A robot's gripper hangs at the end of an offset frame, welded from 50 mm square steel tube. On each side an upper and a lower rail run 225 mm apart, joined by posts at their ends. This piece joins them again halfway, 290 mm from the tool flange's axis, so that the lower rail cannot sag away from the upper one. Half of the 180 kg rating hangs on each side; with jerks that can double to 1.8 kN, pulling or pushing. The frame rides at the end of the arm, so every gram counts. 80 a year.

The load runs straight along the piece, so a small square tube does the job: 20 × 20 × 2 mm in S235, the same steel as the rails it is welded to. Its section is about 140 mm², and 1.8 kN gives 13 MPa. At 225 mm long it is far too short to buckle under that.

A piece of the rails' own 50 mm tube would weigh several times as much and carry no more of this load. The small tube also lands on the flat middle of each rail, well inside the rounded corners, so a plain fillet weld goes all round.

It is sawn square at both ends to 225 mm and has no holes.

CAD program (CadQuery, mm):

```python
"""Frame strut."""

import cadquery as cq

FRAME_HEIGHT = 325
FRAME_TUBE = 50
FRAME_STRUT = (20, 20, 2, FRAME_HEIGHT - 2 * FRAME_TUBE)
width, height, wall, length = FRAME_STRUT

bore = (
    cq.Workplane("XY")
    .box(width - 2 * wall, height - 2 * wall, length)
    .edges("|Z")
    .fillet(0.5 * wall)
)

result = (
    cq.Workplane("XY")
    .box(width, height, length)
    .edges("|Z")
    .fillet(1.5 * wall)
    .cut(bore)
)
```
